- Supports the back of a person sitting in a shower; bare skin touches its front.
- Datum: a point in front of the tubes that carry it, midway between them; x across, y up.
- Carried by two upright 22 mm tubes at x = ±111, their axes 26 mm behind the datum.
- Four M6 screws pass forward through the tubes at (±111, ±42) and reach 13 mm past the tubes' front.
- Load: 200 N backward at the middle.
- A carer lifts the whole 3.1 kg chair by this part with one hand.
- Hot, soapy water, which must not stay inside.
- Quantity: 60,000 a year.

With skin in front and tubes behind, two skins with a space between them suit this part: a blow-moulded HDPE shell, 401 x 166 mm and up to 30 mm thick, with 3 mm walls. It curves round the back at a 660 mm radius.

Two grooves take the tubes, their floors 15 mm behind the datum. The push so passes into the tubes along most of the shell's height and not only at the screws. Four 9 mm holes take rivet nuts, with recesses for the flanges so that the tubes lie on the groove floors. The curve brings the face forward at x = 111, which leaves about 6 mm between screw tip and skin.

A trapezoidal slot, about 105 mm wide near the top and 30 mm high, is the carrying handle. The blow pin's opening is at the bottom edge and stays open as the drain. Alone, it doesn't keep the shell free of water: its bore is 4 mm, and once the screws are in, water hangs in it because no air can get in above. So a 6 mm vent is drilled through the back skin only, at (80, 60), between the slot and a groove; it lets air in, and the water runs out at the bottom.

The part in build123d (millimetres):

```python
"""Backrest."""

from functools import cache
from math import cos, radians, tan
from build123d import *

WALL = 3
DRAFT, EDGE_R, MOUTH_R, PANEL_DEPTH, PANEL_R = 1, 8, 6, 2, 2.2
GROOVE_FLOOR, GROOVE_DEPTH, GROOVE_FLANK, ROOT_R, RIDGE_R = 20, 21, 15, 4, 4  # the grooves in which the tubes lie
STUB_D, PARTING = 10, 12  # the blow pin's stub, which stays open as the drain, and the parting line's distance in front of the back face
PANEL_CORNER = 14
REST_T, REST_R = 30, 660
REST_W, REST_H, REST_BOWS, REST_CORNER = 402, 166, (11, 10, 11), 34  # bows: top, sides, bottom
REST_PANEL_Y, REST_PANEL_W, REST_PANEL_H, REST_PANEL_BOWS = 2, 360, 116, (9, 5, 9)
DIP_W, DIP_Y, DIP_ANGLE = 82, 14, 48  # the panel's edge dips round the handle
HANDLE_W, HANDLE_TOP, HANDLE_BOTTOM, HANDLE_FLANK, HANDLE_CORNER = 126, 67, 37, 42, 8
REST_SCREW_Y, REST_FLOOR = 42, 15
VENT_D, VENT_AT = 6, (80, 60)  # drilled in the back skin, it lets air in so that the shell drains
BACK_X = 111
NUT_D = 9
FLANGE_T = 1.5
BULGE_T = 1.5
RECESS_D, RECESS_DRAFT = 14, 10  # takes a nut's flange, so that the tube lies on the groove's floor
THREAD_START = FLANGE_T + WALL + BULGE_T
BASE = (Align.CENTER, Align.CENTER, Align.MIN)
SIDES = (BACK_X, -BACK_X)
REST_SCREWS = [Vector(x, y) for x in SIDES for y in (-REST_SCREW_Y, REST_SCREW_Y)]
REST_NUTS = [p - (0, 0, REST_FLOOR) for p in REST_SCREWS]


def dish(radius, drop, inset=0):
    """What lies above a face curved about y, drop under the origin; inset moves the face down."""
    return Solid.make_cylinder(radius + inset, 600, Plane((0, -300, radius - drop), x_dir=(0, 0, 1), z_dir=(0, 1, 0)))


def bowed(width, height, top, side, bottom):
    """A rectangle whose edges bulge by these amounts, with sharp corners."""
    x, y0, y1 = width / 2 - side, bottom - height / 2, height / 2 - top
    corners = [(x, y1), (-x, y1), (-x, y0), (x, y0), (x, y1)]
    middles = [(0, height / 2), (-width / 2, 0), (0, -height / 2), (width / 2, 0)]
    return Face(Wire([Edge.make_three_point_arc(a, m, b) if bulge else Edge.make_line(a, b)
                      for a, m, b, bulge in zip(corners, middles, corners[1:], (top, side, bottom, side))]))


def grown(face, amount):
    return Face(face.outer_wire().offset_2d(amount)) if amount else face


def rims(part, radii):
    """The edges of the curved faces of these radii."""
    return ShapeList(e for f in part.faces().filter_by(GeomType.CYLINDER) if any(abs((f.radius or 0) - r) < 0.01 for r in radii) for e in f.edges())


def rims_within(part, radii, areas, margin):
    """Those rims that lie over one of these areas."""
    areas = [grown(area, margin) for area in areas]
    return [e for e in rims(part, radii) if any(area.is_inside((e.center().X, e.center().Y)) for area in areas)]


def curved_plate(outline, openings, panel, top_r, under_r, thick, inset):
    """A drafted, curved plate with round edges, through openings and a sunk panel; with inset, the room inside it."""
    high = 2.3 * thick
    skins = (top_r + inset, under_r - inset)
    with BuildPart() as plate:
        extrude(Pos(Z=-thick - 1) * grown(outline, -inset), high, dir=(0, 0, 1), taper=DRAFT)
        add(dish(top_r, 0, inset), mode=Mode.SUBTRACT)
        add(dish(under_r, thick, -inset), mode=Mode.INTERSECT)
        fillet(rims(plate, skins), EDGE_R - inset)
        for opening in openings:
            extrude(Pos(Z=high - thick - 1) * grown(opening, inset + 0.5), high, dir=(0, 0, -1), taper=DRAFT, mode=Mode.SUBTRACT)
        fillet(rims_within(plate, skins, openings, inset + 2), MOUTH_R - inset)
        with BuildPart(mode=Mode.SUBTRACT) as recess:
            extrude(Pos(Z=-thick) * grown(panel, inset), high, dir=(0, 0, 1))
            add(dish(top_r, 0, PANEL_DEPTH + inset), mode=Mode.INTERSECT)
            fillet(rims(recess, [top_r + PANEL_DEPTH + inset]), PANEL_R + inset)
        if not inset:
            fillet(rims_within(plate, [top_r], [panel], 1), WALL)
    return plate.part


def grooves(runs, inset):
    """Seats for tubes, each from one point to another, with their floor at z = 0 and open downward."""
    wider = inset / cos(radians(GROOVE_FLANK))
    width = GROOVE_FLOOR + 2 * (GROOVE_DEPTH * tan(radians(GROOVE_FLANK)) + wider)
    with BuildPart() as cut:
        with BuildSketch(Plane.XY.offset(-GROOVE_DEPTH)) as plan:
            slots = [SlotCenterPoint((Vector(a) + b) / 2, b, width) for a, b in runs]
            if crossings := [v for v in plan.vertices() if all(v.distance_to(end) > 0.01 for slot in slots for end in slot.vertices())]:
                fillet(crossings, RIDGE_R - wider)
        extrude(amount=GROOVE_DEPTH + inset, taper=GROOVE_FLANK)
        fillet(cut.edges().group_by(Axis.Z)[-1], ROOT_R + inset)
    return cut.part


def recess(inset):
    """The room for a nut's flange over a groove's floor at z = 0; with inset, the skin round it."""
    r, high = RECESS_D / 2 + inset * tan(radians(45 - RECESS_DRAFT / 2)), WALL + FLANGE_T + inset
    with BuildPart() as room:
        with Locations((0, 0, -WALL)):
            Cone(r + high * tan(radians(RECESS_DRAFT)), r, high, align=BASE)
        if inset:
            fillet(room.edges().sort_by(Axis.Z)[-1], inset + FLANGE_T)
    return room.part


def stub(y, thick, inset):
    """The blow pin's stub, flush with the edge at y; with inset, its bore, which flares into the shell."""
    with BuildPart() as neck:
        with BuildSketch():
            Rectangle(EDGE_R, STUB_D / 2, align=(Align.MAX, Align.MIN))
            if inset:
                with Locations((0, STUB_D / 2)):
                    RectangleRounded(2 * inset + 0.6, 2 * inset, inset - 0.1, mode=Mode.SUBTRACT)
        revolve(axis=Axis.X)
    return Pos(0, y, PARTING - thick) * Rot(Z=90 if y > 0 else -90) * neck.part


@cache
def backrest_body(inset=0):
    with BuildSketch() as outline:
        add(bowed(REST_W, REST_H, *REST_BOWS))
        fillet(outline.vertices(), REST_CORNER)
    with BuildSketch() as handle:
        with Locations((0, HANDLE_TOP)):
            Trapezoid(HANDLE_W, HANDLE_TOP - HANDLE_BOTTOM, 90 - HANDLE_FLANK, rotation=180, align=(Align.CENTER, Align.MIN))
        fillet(handle.vertices(), HANDLE_CORNER)
    with BuildSketch() as panel:
        add(Pos(Y=REST_PANEL_Y) * bowed(REST_PANEL_W, REST_PANEL_H, *REST_PANEL_BOWS))
        with Locations((0, DIP_Y)):
            Trapezoid(DIP_W + REST_H / tan(radians(DIP_ANGLE)), REST_H / 2, DIP_ANGLE, rotation=180, align=(Align.CENTER, Align.MAX), mode=Mode.SUBTRACT)
        fillet(panel.vertices(), PANEL_CORNER)
    with BuildPart() as rest:
        add(curved_plate(outline.face(), handle.faces(), panel.face(), REST_R, REST_R + REST_T, REST_T, inset))
        add(Pos(Z=-REST_FLOOR) * grooves([((x, -REST_H), (x, REST_H)) for x in SIDES], inset), mode=Mode.SUBTRACT)
        add([Pos(at) * recess(inset) for at in REST_NUTS], mode=Mode.SUBTRACT)
        add(stub(-REST_H / 2, REST_T, inset))
    return rest.part


with BuildPart() as rest:
    add(backrest_body())
    add(backrest_body(WALL), mode=Mode.SUBTRACT)
    with Locations(*REST_NUTS):
        Cylinder(NUT_D / 2, THREAD_START, align=BASE, mode=Mode.SUBTRACT)
    with Locations((*VENT_AT, -REST_T)):
        Cylinder(VENT_D / 2, 4 * WALL, align=BASE, mode=Mode.SUBTRACT)

result = rest.part
```
